The front of a serving robot's torso is closed by this cover, which meets a rear cover on the vertical plane through the shoulder axis. From the middle of that axis, the shoulders are ring-shaped bosses with a groove of 111.4 mm diameter, 146.7 to 150.2 mm to each side. The frame's top plate lies 77 mm up, with M5 threads 15 mm ahead and 30 mm to each side for the neck's screws. The neck's 42 mm tube stands on this plate, centred over the middle of the axis, and passes up through the cover. The 150 x 110 mm waist, centred 10 mm ahead, has an M4 thread in each flank, 8 mm ahead and 179 mm down. A motor inside reaches 66 mm ahead. The tray's rim, about 145 to 165 mm down, tilts to within 107 mm of the axis at its highest, and fingers need 25 mm there. It must bear a 100 N push. We make 25 a year.

At 25 a year a mould for this shape does not pay, so it is printed from PA12 powder, sanded and painted gloss white. Printing also allows the screw posts and closed shoulder ends inside.

The skin is lofted with a 2.5 mm wall. It swells into a bust above the tray's level; beside the rim it stays within 82 mm of the axis, which leaves the fingers their 25 mm. The curved form helps it take the push.

Its shoulder ends are 3 mm thick half rings that close into the bosses' grooves, so the bosses need no screws. Two 12 mm columns stand on the top plate under the neck's screws. Near the lower edge, two posts reach in to the waist with wells 8 mm wide, which hide the M4 heads. Six 4 mm vent holes lie in each flank.

The part in FreeCAD (millimetres):

```python
"""Chest shell. The middle of the shoulder axis is at (0, 10, 1025); z is up, and the robot looks along -y."""

import FreeCAD as App
import Part
from FreeCAD import Vector
import math

SHOULDER_Y = 10
SHOULDER_Z = 1025
WAIST = (150, 110)  # width, depth
WAIST_R = 18
SIDE_Z = (885, 1096)  # from, to
TOP_T = 6
SHELL = 2.5  # wall of the sintered shells
TORSO = [(830, 92, -60, 72, 3.6, 4.5, 0), (846, 101, -67, 82, 3.3, 4.5, 0), (880, 109, -72, 87, 3.1, 4.5, 0), (912, 114, -74, 90, 3.1, 4.5, 2),
         (945, 120, -77, 92, 3.2, 4.5, 16), (978, 124, -80, 93, 3.3, 4.5, 24), (1020, 129, -80, 95, 3.5, 4.5, 16), (1060, 134, -77, 95, 3.6, 4.5, 5),
         (1090, 133, -71, 91, 3.4, 4, 0), (1110, 118, -65, 85, 2.8, 3, 0), (1120, 93, -62, 82, 2.3, 2.4, 0), (1124, 71, -60, 80, 2, 2, 0)]
BUST_X = 46
BUST_SPREAD = 40
ARCH = (84, 870)  # in the back: half width, top
TORSO_SCREW_Z = 846
TORSO_SCREW_Y = (2, 22)
VENT_AT = (-4, 890)  # y, z
STUB_R = 79  # shoulder
STUB_X = 150
STUB_BORE = 112
NECK_TUBE = 42
NECK_SCREWS = [(-30, -15), (30, -15), (-24, 22), (24, 22)]
CLEAR = {3: 3.4, 4: 4.5, 5: 5.5, 6: 6.6, 8: 9}
X, Y, Z = Vector(1, 0, 0), Vector(0, 1, 0), Vector(0, 0, 1)
SIDES = (1, -1)


def sin(angle):
    return math.sin(math.radians(angle))


def cos(angle):
    return math.cos(math.radians(angle))


def at(origin, z=Z):
    """A place whose z looks the given way."""
    x = Y if abs(z.x) > 0.9 else X
    return App.Placement(Vector(*origin), App.Rotation(x, z.cross(x), z, "ZXY"))


TORSO_SCREWS = [at((s * WAIST[0] / 2, y, TORSO_SCREW_Z), X * s) for y in TORSO_SCREW_Y for s in SIDES]
TOP_Z = SIDE_Z[1] + TOP_T


def block(x, y, z):
    return Part.makeBox(abs(x[1] - x[0]), abs(y[1] - y[0]), abs(z[1] - z[0]), Vector(min(x), min(y), min(z)))


def pegs(places, d, height):
    return [Part.makeCylinder(d / 2, height).transformed(place.toMatrix()) for place in places]


def holes(places, d, depth):
    """Holes that start at the places and run against their z."""
    return pegs([place * at((0, 0, -depth)) for place in places], d, depth)


def even(rows, count):
    """Rows at even steps, on curves through the given ones that never overshoot them."""
    steps = [math.hypot(b[0] - a[0], max(abs(v - u) for u, v in zip(a[1:4], b[1:4]))) for a, b in zip(rows, rows[1:])]
    rates = [[(v - u) / h for u, v in zip(a, b)] for a, b, h in zip(rows, rows[1:], steps)]
    slopes = [rates[0], *([2 * p * q / (p + q) if p * q > 0 else 0 for p, q in zip(a, b)] for a, b in zip(rates, rates[1:])), rates[-1]]
    result = []
    for i in range(count):
        s, k = i * sum(steps) / (count - 1), 0
        while k < len(steps) - 1 and s > steps[k]:
            s, k = s - steps[k], k + 1
        t, h = s / steps[k], steps[k]
        result.append([(1 + 2 * t) * (1 - t) ** 2 * a + t * (1 - t) ** 2 * h * p + t * t * (3 - 2 * t) * b + t * t * (t - 1) * h * q
                       for a, b, p, q in zip(rows[k], rows[k + 1], slopes[k], slopes[k + 1])])
    return result


def section(place, half, low, high, full_low, full_high, bust, count=36):
    """A closed curve between an ellipse (fullness 2) and a rectangle, with the bust on its low side."""
    points = []
    for k in range(count):
        c, s = sin(360 * k / count), cos(360 * k / count)
        n = full_high if s > 0 else full_low
        r = (abs(c) ** n + abs(s) ** n) ** (-1 / n)
        swell = bust * min(s, 0) ** 2 * sum(math.exp(-((half * r * c - side * BUST_X) / BUST_SPREAD) ** 2) for side in SIDES)
        points.append(Vector(half * r * c, (low + high) / 2 + (high - low) / 2 * r * s - swell, place))
    curve = Part.BSplineCurve()
    curve.interpolate(Points=points, PeriodicFlag=True, Parameters=[float(k) for k in range(count + 1)])
    return Part.Wire([curve.toShape()])


def sculpted(rows, count, wall=0):
    """The body lofted through the rows along z; with a wall, the room inside it."""
    rows = even(rows, count)
    if wall:
        near = [(rows[max(k - 1, 0)], rows[min(k + 1, count - 1)]) for k in range(count)]
        step = [[wall * math.hypot(1, (b[i] - a[i]) / (b[0] - a[0])) for i in (1, 2, 3)] for a, b in near]
        rows = [(r[0], r[1] - d[0], r[2] + d[1], r[3] - d[2], *r[4:]) for r, d in zip(rows, step) if r[1] - d[0] > 8]
    return Part.makeLoft([section(*r) for r in rows], True, False, False, 8)


def torso_shell():
    bottom, top, axis = TORSO[0][0], TORSO[-1][0], at((0, SHOULDER_Y, SHOULDER_Z), X)
    neck = [at((x, SHOULDER_Y + y, TOP_Z)) for x, y in NECK_SCREWS]

    room = sculpted(TORSO, 24, SHELL)
    room = room.common(block((-200, 200), (-200, 200), (bottom + SHELL, top - SHELL)))
    room = room.fuse(pegs([axis * at((0, 0, 3 - STUB_X))], 2 * (STUB_R - 4), 2 * (STUB_X - 3))).removeSplitter()
    room = room.cut(pegs(neck, 12, 30))
    room = room.cut(pegs(TORSO_SCREWS, 13, 40))

    stub = pegs([axis * at((0, 0, -STUB_X))], 2 * STUB_R, 2 * STUB_X)[0]
    stub = stub.makeFillet(6, [e for e in stub.Edges if isinstance(e.Curve, Part.Circle)])

    shell = sculpted(TORSO, 24).fuse(stub).removeSplitter()
    shell = shell.cut(room)
    shell = shell.cut(pegs([axis * at((0, 0, -STUB_X - 1)), axis * at((0, 0, STUB_X - 5))], STUB_BORE, 6))

    width, depth = WAIST[0] + 1, WAIST[1] + 1
    waist = Part.makeBox(width, depth, 2 * SHELL, Vector(-width / 2, -depth / 2, bottom - 1))
    waist = waist.makeFillet(WAIST_R, [e for e in waist.Edges if e.BoundBox.ZLength > SHELL])
    shell = shell.cut(waist)

    y = WAIST[1] / 2 - 10
    points = [Vector(-ARCH[0], y, bottom - 1), Vector(-ARCH[0] / 2, y, (bottom + ARCH[1]) / 2 + 7), Vector(0, y, ARCH[1]),
              Vector(ARCH[0] / 2, y, (bottom + ARCH[1]) / 2 + 7), Vector(ARCH[0], y, bottom - 1)]
    arch = Part.BSplineCurve()
    arch.interpolate(points)
    outline = Part.Wire([arch.toShape(), Part.LineSegment(points[-1], points[0]).toShape()])
    shell = shell.cut(Part.Face(outline).extrude(Y * 80))

    shell = shell.cut(holes([at((0, SHOULDER_Y, top + 1))], NECK_TUBE + 1, 10))
    shell = shell.cut(pegs(neck, CLEAR[5] + 0.5, 30))
    shell = shell.cut(pegs(TORSO_SCREWS, CLEAR[4], 40))
    shell = shell.cut(pegs([screw * at((0, 0, 4)) for screw in TORSO_SCREWS], 8, 40))
    return shell.cut(pegs([at((s * 95, VENT_AT[0] + 5 * i, VENT_AT[1] + 9 * j), X * s) for s in SIDES for i in SIDES for j in (-1, 0, 1)], 4, 30))


way = -1

parting = SHOULDER_Y + way * 0.15
half = torso_shell().common(block((-200, 200), (parting, parting + way * 200), (800, 1200)))

result = half
Part.show(result)
```
